We need the discs that carry the edges of a robot's polyurethane track on its road wheels, one on each end of every wheel hub. Measure from the hub's end face, outward positive.

- Hub: 35.01 mm outside diameter, with two M6 threads opposite each other on a 24 mm circle.
- Behind it: the wheel bearing's face at −2 mm, the frame's side plate at −3 mm.
- Belt: 60 mm wide, its middle at −23 mm, so its near edge runs at +7 mm. Its tooth tips run at a radius of 41 mm and its back at 45.6 mm. Cleats reach 58.3 mm, which is the ground.

The disc carries the belt and keeps it from walking off sideways. It drives nothing. Take 300 N on one disc, when half the loaded robot's weight stands on it. It runs in mud and rain. Quantity: 1,200 a year.

The disc has to centre on the hub, carry the tooth tips and stop the belt's edge. All of that is round, so I turn it from 6061-T6, mill the pocket and holes, tumble it and anodise it against the weather.

A 1.8 mm deep socket fits over the hub with 0.04 mm of play and ends 0.2 mm short of the bearing. The two M6 screws therefore only clamp; they don't have to centre.

The rim is 82 mm across and 8 mm wide, which matches the 41 mm tooth-tip radius. The flange starts at 7.5 mm, half a millimetre outside the belt. At 100 mm across it stands 4.4 mm above the belt's back and still clears the ground by 8 mm.

Between boss and rim I mill a pocket. It leaves a 4 mm web and a 3 mm rim wall, and takes out metal that carries little. Twelve 8 mm holes pierce the web.

The model, in CadQuery:

```python
"""Road disc."""

import cadquery as cq

CLEARANCE = {2: 2.4, 3: 3.4, 4: 4.5, 5: 5.5, 6: 6.6, 8: 9}  # ISO 273 medium
LEAD_IN = 0.5
SHAFT_PRESS = 0.01
SIDES = (-1, 1)
ROAD_DISC_D, FRONT_DISC_D = 100, 126
ROAD_RIM_D = 82
ROAD_HOLES = (12, 8, 33)
RIM_WALL_D = {ROAD_DISC_D: 76, FRONT_DISC_D: 102}  # inside of the rim
DISC_BOSS_D, DISC_BOSS_Z, DISC_RIM_Z, DISC_FLANGE_Z, DISC_FACE_Z = 39, -1.8, -0.5, 7.5, 11.5
HUB_D = 35 + SHAFT_PRESS
HUB_SCREW_R = 12


def half_section(*points):
    """The half section (radius, z) of a turned piece."""
    return cq.Workplane("XZ").polyline(points).close()


def disc_section(disc_d, rim_d):
    """A wheel disc before its pocket is milled; z = 0 lies on the hub's end."""
    r, socket = disc_d / 2, (HUB_D + 0.04) / 2
    return half_section((0, 0), (socket, 0), (socket, DISC_BOSS_Z), (DISC_BOSS_D / 2, DISC_BOSS_Z), (DISC_BOSS_D / 2, DISC_RIM_Z), (rim_d / 2 - LEAD_IN, DISC_RIM_Z), (rim_d / 2, DISC_RIM_Z + LEAD_IN),
                        (rim_d / 2, DISC_FLANGE_Z), (r - LEAD_IN, DISC_FLANGE_Z), (r, DISC_FLANGE_Z + LEAD_IN), (r, DISC_FACE_Z - 1.5), (r - 1.5, DISC_FACE_Z), (0, DISC_FACE_Z))


disc_d = ROAD_DISC_D
rim_d = ROAD_RIM_D
pattern = ROAD_HOLES

count, hole_d, hole_r = pattern
pocket = (
    cq.Workplane("XY", origin=(0, 0, DISC_RIM_Z))
    .circle(RIM_WALL_D[disc_d] / 2)
    .circle(DISC_BOSS_D / 2)
    .extrude(DISC_FLANGE_Z - DISC_RIM_Z)
)
result = (
    disc_section(disc_d, rim_d)
    .revolve(360, (0, 0, 0), (0, 1, 0))
    .cut(pocket)
    .faces(">Z").workplane(origin=(0, 0, 0))
    .polarArray(hole_r, 180 / count, 360, count)
    .hole(hole_d, DISC_FACE_Z - DISC_FLANGE_Z)
    .faces(">Z").workplane(origin=(0, 0, 0))
    .pushPoints([(s * HUB_SCREW_R, 0) for s in SIDES])
    .hole(CLEARANCE[6], DISC_FACE_Z)
)
```
